The electrical units of a battery-driven site machine are to be built up on one plate at the bench, then dropped into a plastic enclosure. Positions are from the plate's centre, x across and y up. The enclosure offers four posts for M4 screws at x ±62, y ±157, which hold the plate 4 mm above its floor. Two lid posts at mid-height leave 149 mm between them, and the inside is 374 mm high. A circuit board stands on six M3 studs, 5 mm long, at x ±68 and y -31, 58 and 147. A 120 A motor controller takes M4 screws at (-64, -46) and (12, -138), and a contactor takes them at (49, -54) and (49, -130). The whole, plate included, weighs about 1.5 kg and rides over rough ground. We build 150 a year.

There are only 4 mm behind the plate, and no way to reach there once it is in. Nuts are out, so the plate itself must hold the threads. At 4 mm thick it gives eight turns of M3 and nearly six of M4, and the 5 mm studs stand only 1 mm out at the back.

Aluminium 5052 spreads the controller's heat over the whole plate, which a plastic enclosure would otherwise keep in one spot. It needs no coating either, since bare 5052 withstands the damp air that the enclosure's open cable hole lets in.

The outline is 148 x 330 mm with 4 mm corners: as wide as the lid posts allow, with half a millimetre free on each side, since the board's screws already stand at ±68. Four 4.5 mm clearance holes match the posts. The six M3 and four M4 holes are drilled and tapped after laser cutting.

The model, in FreeCAD:

```python
"""Mounting panel."""

import FreeCAD as App
import Part
from FreeCAD import Vector

CLEAR = {3: 3.4, 4: 4.5, 5: 5.5, 6: 6.6, 8: 9, 10: 11, 16: 17}
PANEL = (148, 330)
PANEL_T = 4
PANEL_SCREWS = [(u, v) for u in (-62, 62) for v in (-157, 157)]
BOARD_AT = (0, 58)
BOARD_SCREWS = [(u, v) for u in (-68, 68) for v in (-89, 0, 89)]
CONTROLLER_AT = (-26, -92)
CONTACTOR_AT = (49, -92)
CONTROLLER_SCREWS, CONTACTOR_SCREWS = [(-38, 46), (38, -46)], [(0, -38), (0, 38)]
UNIT_SCREWS = [(x + u, y + v) for (x, y), spots in ((CONTROLLER_AT, CONTROLLER_SCREWS), (CONTACTOR_AT, CONTACTOR_SCREWS)) for u, v in spots]


def pad(width, height, thickness, radius):
    box = Part.makeBox(width, height, thickness, Vector(-width / 2, -height / 2, 0))
    return box.makeFillet(radius, [e for e in box.Edges if e.BoundBox.ZLength > thickness / 2])


def holes(diameter, *spots):
    return [Part.makeCylinder(diameter / 2, PANEL_T + 2, Vector(x, y, -1)) for x, y in spots]


part = pad(*PANEL, PANEL_T, 4)
part = part.cut(
    holes(CLEAR[4], *PANEL_SCREWS)
    + holes(3, *[(BOARD_AT[0] + u, BOARD_AT[1] + v) for u, v in BOARD_SCREWS])
    + holes(4, *UNIT_SCREWS)
)

result = part
Part.show(result)
```
